Behind a servo motor's housing, 130 mm square, sits a piece that holds the rear bearing, houses the encoder and carries two cable sockets, sealed to IP65; stations run rearward from its joint with the housing, x and y from the shaft. The housing has a 122.08 mm mouth, an O-ring round it in a seat 126 mm across, M4 threads at (-35, 55.5) and its quarter turns and a dowel at (26.5, -60); a 20 x 47 x 14 bearing slides from 11 to 25 mm against a 2 mm spring and brings 360 N; the winding reaches 14 mm, and its plug, 47 mm out at 165°, is fitted from the rear. The 46 mm encoder hangs on two M3 screws at x = ±30, station 34.7, a cover closes station 60 with M4 screws at (35, 55.5) and its quarter turns, and the sockets stand at x -20.5, y 78, station 15 (28 mm square, M3 on 22.6) and x 25, y 72.5, station 45 (24 mm, M2.5 on 18). The earth lead's lug is held by an M4 screw from the front at (17, 41), station 22, and the motor's four M8 mounting bolts, on a 145 mm circle, are reached past the corners; 30,000 a year.

Two rooms, back to back, share one die-cast A380 body. A 3.5 mm web at station 27 parts winding from encoder, stops the spring and carries the bearing hub, 55 mm across and ribbed. Casting suits the volume. One slide forms both socket pedestals and their lead passages, since these point across the die's pull.

The bearing seat is 47.02 mm, so the ring can slide as the shaft grows. A groove in it takes an O-ring that stops the ring creeping round.

Two windows pierce the web: the plug goes in through one, and its leads leave through the other. The shield can therefore come off without cutting a lead.

A 122.08 h7 pilot, 3.5 mm long, centres the bearing. The housing screws sit in deep wells with their seats at 7 mm, so short M4 x 16 screws do. Joint faces, bearing seat, screw bosses and pedestal tops are machined; the rooms' walls stay as cast, with draft.

The part in CadQuery (millimetres):

```python
"""Rear shield.

z = 0 is the joint with the housing; z runs to the rear and y up.
Names that end in _AT, and each socket's "at", count from the motor's mounting face instead, 77 mm in front of that joint.
"""

import math
import cadquery as cq

FRAME = 130
CROWN_R = 380                       # all four sides are slightly crowned
LOBE = 43                           # half the width of a side, between the corner reliefs
RELIEF_R, LOBE_R = 9, 2.5           # each relief takes an M8 bolt with its ISO 7089 washer
SHIELD_AT = 77
GASKET_AT = 137
BORE = 122
REAR_SWELL = 0.08
SHIELD_PILOT_D = BORE + REAR_SWELL
PILOT_L, PILOT_WALL = 3.5, 2
SHIELD_ROOM_R = BORE / 2 - PILOT_WALL
CORD_SEAT = 1.15
CORD_SEAT_W = 2
LEAD_IN = 0.5
STOCK = 0.5                         # on each cast face that is machined
WALL = 3.5                          # of the castings
DRAFT_OUT, DRAFT_IN, DRAFT_POCKET, DRAFT_DEEP, CAST_R = 1.5, 2, 3, 1.7, 0.8
LAND_R, POCKET_WALL = 63.5, 2       # the corners are cored out beyond the O-rings' land
DOWEL_HOLE = 3.3
DOWEL_DEPTH = 4.5
REAR_DOWEL_XY = (26.5, -60)
TAP_DRILL = {2: 1.6, 2.5: 2.05, 3: 2.5, 4: 3.3, 5: 4.2, 6: 5.1, 8: 6.8}
CLEARANCE = {2: 2.2, 2.5: 2.9, 3: 3.4, 4: 4.5, 5: 5.5}
RIB_W = 3
FLANGE_POCKETS = [(-41.5, -37.5), (-30.5, 0), (0, 29.5)]  # from and to which x; this part has only the second, in its top side
REAR_BEARING = (20, 47, 14, 28.6)
REAR_BEARING_AT = 88
FLOATING_PLAY = 0.02
CREEP_RING_AT = REAR_BEARING_AT + 3.5
WAVE_AT = REAR_BEARING_AT + REAR_BEARING[2]
WAVE_H = 2
PHASE_ANGLE = 165
SHIELD_L, SHIELD_DRAFT, SHIELD_WALL = GASKET_AT - SHIELD_AT, 0.7, 3
RECESS_AT, RECESS_W, RECESS_DEPTH, RECESS_SLOPE = 95, 48, 1.5, 35
WEB_AT = WAVE_AT + WAVE_H           # the web between winding and encoder
REAR_HUB_D, REAR_HUB_AT, WEB_HOLE, REAR_RIB_H = 55, 87, 32, 5
REAR_RIB_ANGLES = (45, 90, 135, 225, 270, 315)
WINDOW_R0, WINDOW_R1, WINDOW_CORNER_R = 36.5, 55, 4                # the phase leads leave by one window in the web, and are plugged in through the other
WINDOWS = ((112.5, 20), (PHASE_ANGLE + 2, 26))                     # angle, width
TIE_SCREW = 4
TIE_XY = (-35, 55.5)
TIE_SEAT = 7
WELL_D, WELL_WALL, WELL_DRAFT = 7.6, 2, 1.3                        # the screws' heads lie in wells
SPUR_XY, SPUR_W, SHORT_SPUR_AT = (-26, 57.5), 3, 101               # each well has a spur; the one by the power leads stops short
COVER_SCREW = 4
COVER_XY = (35, 55.5)
COVER_BOSS_D = 11
LOBE_CORE_XY, LOBE_CORE_D, LOBE_CORE_L = (36.5, 57), 4.4, 47.5     # cores out the cover screws' bosses
CORED_LEAD_D, CORED_LEAD_L = 2.5, 6.5
EARTH_XY = (17, 41)
EARTH_AT = 99
EARTH_SCREW = 4
BOSS_D = 8
ENCODER_AT = 112
MOUNT_T = 0.3
MOUNT_PCR = 30
MOUNT_SCREW = 3
MOUNT_AT = ENCODER_AT - MOUNT_T
POWER = dict(x=-20.5, at=92, top=78, base=28, holes=22.6, screw=3, plate=3, collar=26, neck=12, spigot=20, way=14, passage=21,
             upright=26.5, crest=37.5, height=27.5, barrel=25, shoulder=23, nose=23, reach=40, room=17, swing=310, pin=2,
             contacts=[(3.5, -3.5), (3.5, 3.5), (-3.5, 3.5), (-3.5, -3.5)])
SIGNAL = dict(x=25, at=122, top=72.5, base=24, holes=18, screw=2.5, plate=3.5, collar=22, neck=13, spigot=15, way=9.5, passage=15,
              upright=21, crest=34, height=26.5, barrel=19.5, shoulder=23, nose=17, reach=32, room=12, swing=180, pin=1,
              contacts=[(4 * math.cos(math.radians(a)), 4 * math.sin(math.radians(a))) for a in range(20, 380, 45)])
SOCKET_R = 2.5
UP = cq.Vector(0, 0, 1)


def tan(angle):
    return math.tan(math.radians(angle))


def turned(point, angle):
    """A point turned about the axis."""
    c, s = math.cos(math.radians(angle)), math.sin(math.radians(angle))
    return (point[0] * c - point[1] * s, point[0] * s + point[1] * c)


def polar(radius, angle):
    return turned((radius, 0), angle)


def fourfold(point):
    return [turned(point, angle) for angle in (0, 90, 180, 270)]


def turns(*angles):
    """Places turned about the axis."""
    return [cq.Location((0, 0, 0), (0, 0, 1), angle) for angle in angles]


def cut_at(body, tool, places):
    """Cuts the tool from the body at each of the places."""
    for place in places:
        body = body.cut(tool.val().moved(place))
    return body


def disc(radius, center=(0, 0)):
    return cq.Face.makeFromWires(cq.Wire.makeCircle(radius, cq.Vector(center[0], center[1], 0), UP))


def panel(x0, x1, y0, y1):
    """A rectangle between those coordinates."""
    corners = [cq.Vector(x, y, 0) for x, y in ((x0, y0), (x1, y0), (x1, y1), (x0, y1))]
    return cq.Face.makeFromWires(cq.Wire.makePolygon(corners, close=True))


def revolved(*corners):
    """A body of revolution from its (radius, z) corners."""
    return cq.Workplane("XZ").polyline(corners).close().revolve(360, (0, 0, 0), (0, 1, 0))


def edges_at(shape, z):
    return [edge for edge in shape.Edges() if abs(edge.Center().z - z) < 1e-4]


def drafted(face, start, end, angle, rounded=False):
    """A prism from z = start that narrows toward z = end, where its edge may be rounded.

    The face's outline consists of lines and arcs that run smoothly into each other.
    """
    height = abs(end - start)
    inset = height * tan(angle)
    sides = []
    for edge in face.outerWire().Edges():
        a, middle, b = (edge.positionAt(t) for t in (0, 0.5, 1))
        straight = edge.geomType() == "LINE"
        inward = (UP.cross(b - a) if straight else edge.arcCenter() - middle).normalized()
        probe = cq.Vertex.makeVertex(*(middle + inward * 0.01).toTuple())
        shrink = inset if face.distance(probe) < 0.005 else -inset
        if straight:
            shift = inward * shrink + UP * height
            sides.append(cq.Face.makeFromWires(cq.Wire.makePolygon([a, b, b + shift, a + shift], close=True)))
        else:
            center, radius = edge.arcCenter(), edge.radius()
            spoke = (a if (a - center).cross(middle - center).z > 0 else b) - center
            sector = cq.Solid.makeCone(radius, radius - shrink, height, center, UP, math.degrees(edge.Length() / radius))
            sector = sector.rotate(center, center + UP, math.degrees(math.atan2(spoke.y, spoke.x)))
            sides += [side for side in sector.Faces() if side.geomType() == "CONE"]
    tip = cq.Face.makeFromWires(cq.Wire.assembleEdges([edge for side in sides for edge in edges_at(side, height)]))
    prism = cq.Solid.makeSolid(cq.Shell.makeShell([face, tip, *sides])).fix()
    if rounded:
        prism = prism.fillet(CAST_R, edges_at(prism, height))
    if end < start:
        prism = prism.mirror("XY")
    return cq.Workplane(obj=prism.moved(cq.Location((0, 0, start))))


def cone(diameter, start, end, angle):
    """A round boss or core pin with that diameter at its tip, z = end."""
    root = diameter / 2 + abs(end - start) * tan(angle)
    return revolved((0, start), (root, start), (diameter / 2, end), (0, end))


def tapped(size, thread, drilled):
    """A blind tapped hole from z = 0 downward, with the drill's point."""
    core = TAP_DRILL[size] / 2
    return revolved((0, 0), (size / 2, 0), (size / 2, -thread), (core, -thread), (core, -drilled), (0, -drilled - core * tan(20)))


def blind(diameter, depth):
    """A drilled hole from z = 0 downward."""
    return revolved((0, 0), (diameter / 2, 0), (diameter / 2, -depth), (0, -depth - diameter / 2 * tan(20)))


def facing(z, points, up=True):
    """Places on a face at z that looks to the rear (up) or to the front."""
    return [cq.Location((x, y, z), (1, 0, 0), 0 if up else 180) for x, y in points]


def pilot_profile(diameter):
    """An end shield's pilot: (radius, height above the joint face)."""
    radius = diameter / 2
    return [(radius - LEAD_IN, PILOT_L), (radius, PILOT_L - LEAD_IN), (radius, 0)]


def crown(half, across):
    """How far a crowned side stands from the axis, that far from its middle."""
    radius = CROWN_R - FRAME / 2 + half
    return half - radius + math.sqrt(radius ** 2 - across ** 2)


def body_outline(inset=0, sides=0):
    """The square with crowned sides and four corner reliefs; sides draws left and right in further."""
    lobe = LOBE - inset
    outline = cq.Workplane("XY").moveTo(lobe, -lobe)
    for angle in (0, 90, 180, 270):
        half = FRAME / 2 - inset - (0 if angle % 180 else sides)
        start, middle, end, head = (turned(p, angle) for p in ((crown(half, lobe), -lobe), (half, 0), (crown(half, lobe), lobe), (lobe, lobe)))
        outline = outline.lineTo(*start).threePointArc(middle, end).lineTo(*head)
    face = cq.Face.makeFromWires(outline.close().val())
    corners = sorted(face.Vertices(), key=lambda v: v.Center().Length)
    face = face.fillet2D(LOBE_R, corners[4:])
    corners = sorted(face.Vertices(), key=lambda v: v.Center().Length)
    return face.fillet2D(RELIEF_R + inset, corners[:4])


REAR_INSET = (SHIELD_L + STOCK) * tan(SHIELD_DRAFT)
WELL_FLARE = (SHIELD_L + STOCK - TIE_SEAT) * tan(WELL_DRAFT)


def well_spur(grown):
    (x0, y0), (x1, y1) = TIE_XY, SPUR_XY
    width = SPUR_W + 2 * grown
    slot = (
        cq.Workplane("XY", origin=((x0 + x1) / 2, (y0 + y1) / 2, 0))
        .slot2D(math.hypot(x1 - x0, y1 - y0) + width, width, math.degrees(math.atan2(y1 - y0, x1 - x0)))
    )
    return cq.Face.makeFromWires(slot.val())


def room_outline():
    """The mouth of the encoder room, with a screw boss in each corner."""
    room = body_outline(REAR_INSET + SHIELD_WALL + 0.1, RECESS_DEPTH)
    bosses = [
        disc(WELL_D / 2 + WELL_FLARE + WELL_WALL, TIE_XY),
        well_spur(WELL_FLARE + WELL_WALL),
        disc(COVER_BOSS_D / 2, COVER_XY),
    ]
    for place in turns(0, 90, 180, 270):
        for boss in bosses:
            room = room.cut(boss.moved(place))
    room = max(room.Faces(), key=lambda face: face.Area())
    return room.fillet2D(2, [v for v in room.Vertices() if sharp(room, v)])


def sharp(face, vertex):
    """Whether two edges meet in a corner there."""
    a, b = (edge.tangentAt(end) for edge in face.Edges() for end in (0, 1)
            if (edge.positionAt(end) - vertex.Center()).Length < 1e-4)
    return abs(a.dot(b)) < 0.99


def lobe_pocket(start, end, tip):
    """Between the O-ring's land and the top side, from x = start to end."""
    pocket = (
        disc(CROWN_R - POCKET_WALL, (0, FRAME / 2 - CROWN_R))
        .cut(disc(LAND_R))
        .intersect(panel(start, end, 0, FRAME))
        .Faces()[0]
    )
    return pocket.fillet2D(tip, pocket.Vertices())


def side_recess(start, inset, length, angle):
    """The shallow panel in one side, from z = start to the rear; the side stands inset at z = 0 and has that draft."""
    floor = FRAME / 2 - RECESS_DEPTH - 3
    radius = CROWN_R - RECESS_DEPTH - inset
    side = cq.Solid.makeCone(radius - start * tan(angle), radius - (start + 2 * length) * tan(angle), 2 * length)
    return (
        cq.Workplane("YZ", origin=(floor, 0, start + 3 + length / 2))
        .rect(RECESS_W - 4, length)
        .workplane(offset=6)
        .rect(RECESS_W - 4 + 12 * tan(RECESS_SLOPE), length + 12 * tan(RECESS_SLOPE))
        .loft(ruled=True)
        .cut(side.moved(cq.Location((FRAME / 2 - CROWN_R, 0, start), (0, 0, 1), 90)))
    )


WEB = WEB_AT - SHIELD_AT
MOUNT_BOSSES = [polar(MOUNT_PCR, angle) for angle in (0, 180)]
COVER_TAP, SOCKET_TAP = (7.5, 9.5), (6.5, 8)
SHIELD_PILOT = [(r, -height) for r, height in pilot_profile(SHIELD_PILOT_D)]
SHIELD_SEAT_R = (REAR_BEARING[1] + FLOATING_PLAY) / 2
SHIELD_BORE = [(SHIELD_SEAT_R + LEAD_IN, REAR_HUB_AT - SHIELD_AT), (SHIELD_SEAT_R, REAR_HUB_AT - SHIELD_AT + LEAD_IN), (SHIELD_SEAT_R, WEB), (WEB_HOLE / 2 - 1, WEB)]
CREEP_GROOVE = (SHIELD_SEAT_R + CORD_SEAT, *(CREEP_RING_AT - SHIELD_AT + side * CORD_SEAT_W / 2 for side in (-1, 1)))  # radius, from, to


def pedestal(socket):
    """The place on top of the shield where a socket stands: z up, y to the rear."""
    return cq.Location(cq.Plane(origin=(socket["x"], socket["top"], socket["at"] - SHIELD_AT), xDir=(-1, 0, 0), normal=(0, 1, 0)))


def socket_holes(socket):
    return fourfold((socket["holes"] / 2, socket["holes"] / 2))


def lead_passage(socket):
    """The cored way from a pedestal's top into the shield, wide where the leads are tucked in."""
    return (
        cone(socket["passage"] - 1.5, STOCK + 1, FRAME / 2 - POCKET_WALL - socket["top"], DRAFT_POCKET)
        .union(cone(socket["way"], STOCK, SHIELD_ROOM_R - 10 - socket["top"], DRAFT_IN))
    )


def web_window(angle, width):
    window = panel(WINDOW_R0, 2 * WINDOW_R1 - WINDOW_R0, -width / 2, width / 2).moved(turns(angle)[0])
    window = window.intersect(disc(WINDOW_R1)).Faces()[0]
    window = window.fillet2D(WINDOW_CORNER_R, window.Vertices())
    return drafted(window, WEB + WALL + 1, WEB, DRAFT_POCKET + 2)


def shield_casting():
    """The rear shield as it leaves the die, parted at its front face; a slide forms the pedestals."""
    pilot, rear, hub, floor = -PILOT_L - STOCK, SHIELD_L + STOCK, REAR_HUB_AT - SHIELD_AT - STOCK, WEB + WALL
    rib_root = RIB_W / 2 + 0.2
    rib_tip = rib_root - (REAR_RIB_H + 1) * tan(DRAFT_POCKET)
    rib = (
        cq.Workplane("YZ", origin=(REAR_HUB_D / 2 - 1, 0, 0))
        .polyline([(-rib_root, WEB + 1), (rib_root, WEB + 1), (rib_tip, WEB - REAR_RIB_H), (-rib_tip, WEB - REAR_RIB_H)])
        .close()
        .extrude(FRAME / 2)
    )

    # the winding's room round the bearing hub, its ribs and the earth boss
    hollow = revolved((0, pilot), (SHIELD_ROOM_R, pilot), (SHIELD_ROOM_R - (WEB - pilot) * tan(DRAFT_DEEP), WEB), (REAR_HUB_D / 2 + (WEB - hub) * tan(DRAFT_IN), WEB), (REAR_HUB_D / 2, hub), (0, hub))
    hollow = cut_at(hollow, rib, turns(*REAR_RIB_ANGLES))
    hollow = cut_at(hollow, cone(BOSS_D, WEB + 1, EARTH_AT - SHIELD_AT - STOCK, DRAFT_POCKET), facing(0, [EARTH_XY]))
    hollow = hollow.edges(">Z").fillet(CAST_R)

    casting = drafted(body_outline(), -STOCK, rear, SHIELD_DRAFT)
    casting = casting.union(cone(BORE + 2 * STOCK, -STOCK, pilot, DRAFT_POCKET))
    for socket in (POWER, SIGNAL):
        rise = socket["top"] + STOCK - (FRAME / 2 - 4)
        grown = rise * tan(DRAFT_OUT)
        half = socket["base"] / 2 + grown
        foot = panel(-half, half, -half, half)
        foot = foot.fillet2D(SOCKET_R + grown, foot.Vertices())
        casting = casting.union(drafted(foot, STOCK - rise, STOCK, DRAFT_OUT).val().moved(pedestal(socket)))
    casting = cut_at(casting, side_recess(RECESS_AT - SHIELD_AT, STOCK * tan(SHIELD_DRAFT), SHIELD_L, SHIELD_DRAFT), turns(0, 180))
    casting = casting.cut(hollow)
    bore = (
        revolved((0, hub), (SHIELD_SEAT_R - 0.3, hub), (SHIELD_SEAT_R - 1, WEB - STOCK), (WEB_HOLE / 2, WEB - STOCK), (WEB_HOLE / 2 + 0.3, floor), (0, floor))
        .edges("%CIRCLE")
        .filter(lambda edge: abs(edge.radius() - (SHIELD_SEAT_R - 1)) < 1e-4)
        .fillet(1)
    )
    casting = casting.cut(bore)

    # the encoder's room with two bosses for its spring mount
    casting = casting.cut(drafted(room_outline(), rear, floor, DRAFT_IN, rounded=True))
    for angle, width in WINDOWS:
        casting = casting.cut(web_window(angle, width))
    for place in facing(0, MOUNT_BOSSES):
        casting = casting.union(cone(BOSS_D, floor - 1, MOUNT_AT - SHIELD_AT + STOCK, DRAFT_POCKET).val().moved(place))

    # one corner of each side is cored from the rear, the other from the front
    casting = cut_at(casting, cone(WELL_D, rear, TIE_SEAT, WELL_DRAFT), facing(0, fourfold(TIE_XY)))
    casting = cut_at(casting, drafted(well_spur(WELL_FLARE), rear, SHORT_SPUR_AT - SHIELD_AT, WELL_DRAFT), turns(0))
    casting = cut_at(casting, drafted(well_spur(WELL_FLARE), rear, TIE_SEAT, WELL_DRAFT), turns(90, 180, 270))
    casting = cut_at(casting, drafted(lobe_pocket(0, LOBE - POCKET_WALL, 2.1), -STOCK, WEB, DRAFT_DEEP, rounded=True), turns(0, 90, 180, 270))
    casting = casting.cut(drafted(lobe_pocket(*FLANGE_POCKETS[1], 1.5), -STOCK, WALL, DRAFT_POCKET + 1.5, rounded=True))
    casting = cut_at(casting, cone(LOBE_CORE_D, WEB - 1, LOBE_CORE_L, DRAFT_IN + 0.2), facing(0, fourfold(LOBE_CORE_XY)))
    casting = cut_at(casting, cone(CORED_LEAD_D, rear, SHIELD_L - CORED_LEAD_L, DRAFT_POCKET), facing(0, fourfold(COVER_XY)))
    for socket in (POWER, SIGNAL):
        casting = cut_at(casting, lead_passage(socket), [pedestal(socket)])
    return casting


hub, earth = REAR_HUB_AT - SHIELD_AT, EARTH_AT - SHIELD_AT
shield = shield_casting().intersect(
    revolved(*SHIELD_PILOT, (FRAME, 0), (FRAME, SHIELD_L), (WEB_HOLE / 2 - 1, SHIELD_L), *SHIELD_BORE[::-1], (SHIELD_ROOM_R - 5, hub), (SHIELD_ROOM_R - 5, -PILOT_L))
)
shield = shield.cut(cq.Workplane("XY").pushPoints(fourfold(TIE_XY)).circle(CLEARANCE[TIE_SCREW] / 2).extrude(FRAME, both=True))
shield = cut_at(shield, blind(DOWEL_HOLE, DOWEL_DEPTH), facing(0, [REAR_DOWEL_XY], up=False))
shield = shield.cut(cq.Workplane("XY", origin=(0, 0, CREEP_GROOVE[1])).circle(CREEP_GROOVE[0]).extrude(CORD_SEAT_W))
shield = cut_at(shield, tapped(COVER_SCREW, *COVER_TAP), facing(SHIELD_L, fourfold(COVER_XY)))

earth_face = cq.Workplane("XY", origin=(*EARTH_XY, earth))
shield = shield.cut(earth_face.circle(BOSS_D / 2 + 1).extrude(-1))
shield = shield.cut(cq.Workplane("XY", origin=(*EARTH_XY, earth)).circle(EARTH_SCREW / 2).extrude(FRAME, both=True))

for x, y in MOUNT_BOSSES:
    place = (x, y, MOUNT_AT - SHIELD_AT)
    shield = shield.cut(cq.Workplane("XY", origin=place).circle(BOSS_D / 2 + 1).extrude(1))
    shield = shield.cut(cq.Workplane("XY", origin=place).circle(MOUNT_SCREW / 2).extrude(-(WALL + 5)))

for socket in (POWER, SIGNAL):
    top = cq.Workplane("XY").box(socket["base"] + 2, socket["base"] + 2, 1, centered=(True, True, False))
    shield = cut_at(shield, top, [pedestal(socket)])
    shield = cut_at(shield, tapped(socket["screw"], *SOCKET_TAP), [pedestal(socket) * cq.Location((x, y, 0)) for x, y in socket_holes(socket)])

result = shield
```
